A small soccer robot carries its battery above its motors and its circuit boards above the battery. This part holds both. Datum: the middle of the frame's inner ledge, x across, y rearward, z up.

- It sits in a 46 × 56 mm opening with 2.6 mm corner radii, on a ledge 1 mm wide. The motors reach to 0.3 below the ledge.
- M2x6 screws come through the 2 mm side walls at y ±25.5, z 6.
- The battery, 35 × 35 × 16, slides in from the rear over a sill at z 1.2, and is centred across.
- Four board posts with M2 studs 3 mm long stand at x ±20, y ±23, on seats at z 10.
- Two ribbon cables, 7.3 wide and 0.9 thick, rise from below at (20.4, 15) and (−20.4, −15). Their plugs are already fitted.
- In a crash the boards push forward with about 200 N, shared by the posts.
- Yearly need: 300.

Eight M2 threads and a smooth slide for the battery ask for solid metal, so I mill the deck from 6061 bar. Folded sheet would be too thin to thread from the side.

The outline leaves 0.05 mm all round in the opening. A channel 36 mm wide gives the battery 0.5 mm on each side, and its floor is 1.2 mm thick, level with the sill. What remains beside it is two rails 10 mm high and nearly 5 mm wide, which give each post solid metal for its 50 N in a crash. The side screws enter 4 mm and so stop short of the battery. The post threads are 3.8 mm deep for the 3 mm studs.

A 10 mm notch on each side, at opposite corners of the layout, lets a ribbon up. The notches are open to the edge because the plugs are too big to thread through; the deck is lowered past the ribbons instead. The underside is flat, since the motors leave only 0.3 mm.

The part in CadQuery (millimetres):

```python
"""Deck. Stands on the frame's ledge. Its two rails guide the battery, and take the side screws and the board posts."""

import cadquery as cq

FRAME_W = 50
FRAME_L = 60
FRAME_T = 3
REBATE, REBATE_R = 1, 2.6  # the upper part is milled out, which leaves a ledge for the deck
DECK_SCREW_Y, DECK_SCREW_Z = 25.5, 30
SIDE_X, END_Y = FRAME_W / 2, FRAME_L / 2
INNER_X, INNER_Y = SIDE_X - FRAME_T, END_Y - FRAME_T
REBATE_X, REBATE_Y = INNER_X + REBATE, INNER_Y + REBATE
LEAD_IN = 0.3
DECK_Z, DECK_T, DECK_H, DECK_PLAY = 24, 1.2, 10, 0.05
DECK_NOTCH_X, DECK_NOTCH_W, DECK_NOTCH_R = 15, 10, 3  # the ribbons come up here
BATTERY_W = 35
BATTERY_PLAY = 0.5
POST_X = 20
POST_Y = 23
STUD_TAP_DEPTH, STUD_DRILL_DEPTH = 3.8, 5
BAY_X = BATTERY_W / 2 + BATTERY_PLAY
POSTS = [(i * POST_X, j * POST_Y) for j in (-1, 1) for i in (1, -1)]
SHROUD_Y = 15
BASE = (True, True, False)


notches = (
    cq.Workplane("XY")
    .pushPoints([(k * SIDE_X, k * SHROUD_Y) for k in (1, -1)])
    .box(2 * (SIDE_X - DECK_NOTCH_X), DECK_NOTCH_W, DECK_H, centered=BASE)
    .edges("|Z")
    .fillet(DECK_NOTCH_R)
)
bay = cq.Workplane("XY", origin=(0, 0, DECK_T)).box(2 * BAY_X, FRAME_L, DECK_H, centered=BASE)
side_screws = (
    cq.Workplane("YZ", origin=(0, 0, DECK_SCREW_Z - DECK_Z))
    .rarray(2 * DECK_SCREW_Y, 1, 2, 1)
    .circle(2 / 2)
    .extrude(FRAME_W / 2, both=True)
)

deck = (
    cq.Workplane("XY")
    .box(2 * (REBATE_X - DECK_PLAY), 2 * (REBATE_Y - DECK_PLAY), DECK_H, centered=BASE)
    .edges("|Z")
    .fillet(REBATE_R - DECK_PLAY)
    .cut(notches)
    .faces("<Z")
    .edges()
    .chamfer(LEAD_IN)
    .cut(bay)
    .edges("|X")
    .filter(lambda e: e.Length() > BAY_X and e.Center().z > DECK_T - LEAD_IN)
    .chamfer(LEAD_IN)
    .faces(">Z")
    .workplane(origin=(0, 0, DECK_H))
    .pushPoints(POSTS)
    .hole(2, STUD_TAP_DEPTH)
    .pushPoints(POSTS)
    .hole(1.6, STUD_DRILL_DEPTH)
    .cut(side_screws)
)

result = deck
```
